We need the lower deck of a camera quadcopter, 1,000 a year. The rest of the frame is built on it. The datum is the frame's centre, x forward.

- Below: four arms at 45 degrees, 15.5 mm wide. Their M3 screws come up at (±31.8, ±31.8) and (±8, ±19.5) and must find a thread here that needs no spanner. Thrust pushes each arm up with about 70 N near 52 mm from the centre.
- Above: 5 mm posts on M3 screws at (66.5, ±16.5), (±31.5, ±16) and (−91.5, ±15).
- Flight boards: M3 on a 30.5 mm square at the centre.
- Video transmitter at x = −61: 20 and 25.5 mm squares in M2, 30.5 mm in M3. It runs hot.
- Camera plates, 2 mm thick, at y = ±12.5. Their tabs are 5 mm long at x = 43.5 and 7.5 mm at x = 59.5; the front ones locate.

Propellers of 177.8 mm turn about (±120.2, ±120.2).

One flat plate can take all these fixings, so I have it routed from 3 mm T700 carbon twill. Our shop has no carbon, so the sheet is bought in.

Stiffness decides the material. With the whole frame in this carbon, an arm lifts 0.8 mm at full thrust and rings at 100 Hz. Phenolic laminate, the nearest sheet in our shop, would insulate the boards but has a seventh of the stiffness, so a frame of it lifts 7 × 0.8 = 5.6 mm and rings at about 100/√7 = 38 Hz.

Most of the lift is the arms' own bending, which a carbon deck alone would not cure. So I ask the designers of the arms and the frame's other plates for the same carbon, in the thicknesses they have now: 6 mm for the arms, 3 mm for the clamp plate under them, and 2 mm for the top and camera plates. Carbon conducts, so the boards and the transmitter stand clear of the plate on nylon spacers.

The arm screws run into knurled press nuts, set from above in 4.22 mm holes. The screws pull the nuts' flanges down onto the plate, and the knurls stop them turning.

Four lobes reach 52.5 mm out to bear the arms' upward push. Fore and aft of them the body is 34 mm wide, with ears to 39 mm. Without the ears, the end posts' holes at the nose would break the edge, and the transmitter's outer holes would keep only 0.15 mm beside them.

The tab slots are 0.1 mm wider than the tabs. The front pair has 0.1 mm of end play and locates; the rear pair has 0.3 mm, so the two don't fight. Round reliefs clear the corners that a cutter leaves. Four triangular vents let air reach the transmitter.

The model, in build123d:

```python
"""Main plate."""

from math import cos, radians, sin, sqrt
from build123d import *

MAIN_T = 3  # T700 carbon twill; it conducts, so the boards stand on nylon spacers
M3_CLEAR = 3.2
M2_CLEAR = 2.2
NUT_SEAT_D = 4.22
ARM_ANGLE = 45
LOBE_R, LOBE_W, LOBE_CHAMFER = 52.5, 15.5, 3.5
LOBE_HALF = LOBE_W / 2
WAIST_Y, WAIST_RADIUS = 25, 32
SHOULDER_X = 36
REAR_SHOULDER_X = -38
OUTER_SCREW_R = 45
INNER_SCREW = (8, 19.5)
NOSE_POST = (66.5, 16.5)
MID_POST = (31.5, 16)
TAIL_POST = (-91.5, 15)
NOSE_X, TAIL_X = 71.5, -96
EAR_HALF = 19.5
BODY_HALF = 17
STACK_PITCH = 30.5  # the 30.5 x 30.5 board stack, M3
VTX_X = -61
VTX_PATTERNS = ((20, M2_CLEAR), (25.5, M2_CLEAR), (30.5, M3_CLEAR))  # the three square video transmitter patterns
VENT_APEX, VENT_BASE = 5, 14
CORNER_R = 1.2
CAMERA_SPACE = 23
CAMERA_PLATE_T = 2
TABS = ((43.5, 5), (59.5, 7.5))  # place and length
TAB_PLAY = 0.1
TAB_END_PLAYS = (0.3, TAB_PLAY)  # the front tabs alone locate the plates fore and aft
RELIEF_D, RELIEF_INSET = 1.5, (0.65, 0.3)  # dog-bones take a slot's corners out and leave a flat at each end
SIDES = (1, -1)
QUARTERS = ((1, 1), (-1, 1), (-1, -1), (1, -1))
CAMERA_PLATE_Y = (CAMERA_SPACE + CAMERA_PLATE_T) / 2


def on_arm(along, across=0):
    """The frame's x, y of a place on the front left arm."""
    c, s = cos(radians(ARM_ANGLE)), sin(radians(ARM_ANGLE))
    return along * c - across * s, along * s + across * c


def both_sides(*places):
    return [(x, side * y) for x, y in places for side in SIDES]


def all_quarters(*places):
    return [(i * x, j * y) for i, j in QUARTERS for x, y in places]


def mirrored_aft(corners):
    return [(-x, y, r) for x, y, r in reversed(corners)]


def mirrored_right(corners):
    return [(x, -y, r) for x, y, r in reversed(corners) if y]


def shape(corners):
    """The face inside an outline."""
    with BuildSketch(mode=Mode.PRIVATE) as sketch:
        with BuildLine():
            FilletPolyline([(x, y) for x, y, _ in corners], radius=[r for _, _, r in corners], close=True)
        make_face()
    face = sketch.face()
    return face if face.normal_at().Z > 0 else -face


def symmetric(left):
    """The face whose left half has this outline."""
    return shape(left + mirrored_right(left))


def pair(left):
    """A window left of the centre line and its twin on the right."""
    return [shape(left), shape(mirrored_right(left))]


ARM_SCREWS = all_quarters(on_arm(OUTER_SCREW_R), INNER_SCREW)
MID_POSTS = all_quarters(MID_POST)
END_POSTS = both_sides(NOSE_POST, TAIL_POST)
POSTS = MID_POSTS + END_POSTS
STACK_HOLES = all_quarters((STACK_PITCH / 2, STACK_PITCH / 2))
TAB_SLOTS = [(x, side * CAMERA_PLATE_Y, length + play, CAMERA_PLATE_T + TAB_PLAY) for (x, length), play in zip(TABS, TAB_END_PLAYS) for side in SIDES]
LOBE_FLANK = LOBE_HALF * sqrt(2)
SHOULDER = (SHOULDER_X, SHOULDER_X - LOBE_FLANK, 4)
WAIST = (WAIST_Y - LOBE_FLANK, WAIST_Y, WAIST_RADIUS)
LOBE = [
    SHOULDER,
    (*on_arm(LOBE_R - LOBE_CHAMFER, -LOBE_HALF), 2),
    (*on_arm(LOBE_R, LOBE_CHAMFER - LOBE_HALF), 2),
    (*on_arm(LOBE_R, LOBE_HALF - LOBE_CHAMFER), 2),
    (*on_arm(LOBE_R - LOBE_CHAMFER, LOBE_HALF), 2),
    WAIST,
]
MAIN_EDGE = [
    (68, 7.5, 1.5), (NOSE_X, 10, 1.5), (NOSE_X, 17, 1.5), (69, EAR_HALF, 1.5), (57.5, EAR_HALF, 1.5), (55, BODY_HALF, 1.5),
    (SHOULDER_X, BODY_HALF, 6), *LOBE, *mirrored_aft(LOBE[1:]), (REAR_SHOULDER_X, -REAR_SHOULDER_X - LOBE_FLANK, 4), (REAR_SHOULDER_X, EAR_HALF, 5),
    (-47, EAR_HALF, 1.5), (-49.5, BODY_HALF, 1.5), (-71, BODY_HALF, 1.5), (-73.5, EAR_HALF, 1.5),
    (-93.5, EAR_HALF, 2), (TAIL_X, 17, 2), (TAIL_X, 11, 2), (-91.5, 6.5, 2),
]
CROSS_WINDOW = [(11.5, 6.5, 1.5), (9.5, 8.5, 1.5), (3, 8.5, 1.5), (0, 5.5, 1)]
CROSS_WAIST_X = 5.5
TIE_WINDOW = [(33.5, 2, CORNER_R), (33.5, 4.5, 1.5), (29.5, 8.5, 1.5), (26, 5.5, 1), (19.5, 5.5, CORNER_R), (19.5, 2, CORNER_R)]
VENT = [(VENT_APEX, 0, CORNER_R), (VENT_BASE, VENT_APEX - VENT_BASE, CORNER_R), (VENT_BASE, VENT_BASE - VENT_APEX, CORNER_R)]


def tab_slots():
    """The four dog-boned slots that take the camera plates' tabs."""
    with BuildSketch(mode=Mode.PRIVATE) as slots:
        for x, y, length, width in TAB_SLOTS:
            with Locations((x, y)):
                Rectangle(length, width)
                with GridLocations(length - 2 * RELIEF_INSET[0], width - 2 * RELIEF_INSET[1], 2, 2):
                    Circle(RELIEF_D / 2)
    return slots.sketch


with BuildPart() as plate:
    with BuildSketch():
        add(symmetric(MAIN_EDGE))
        cross = [(CROSS_WAIST_X, 0, 1), *CROSS_WINDOW]
        add(symmetric(cross + mirrored_aft(cross[:-1])), mode=Mode.SUBTRACT)
        add(pair(TIE_WINDOW) + pair(mirrored_aft(TIE_WINDOW)), mode=Mode.SUBTRACT)
        vent = shape(VENT)
        with Locations((VTX_X, 0)), PolarLocations(0, 4):
            add(vent, mode=Mode.SUBTRACT)
        add(tab_slots(), mode=Mode.SUBTRACT)
    extrude(amount=MAIN_T)
    with Locations(*ARM_SCREWS):
        Hole(NUT_SEAT_D / 2)
    with Locations(*POSTS, *STACK_HOLES):
        Hole(M3_CLEAR / 2)
    for pitch, d in VTX_PATTERNS:
        with Locations((VTX_X, 0)), GridLocations(pitch, pitch, 2, 2):
            Hole(d / 2)

result = plate.part
```
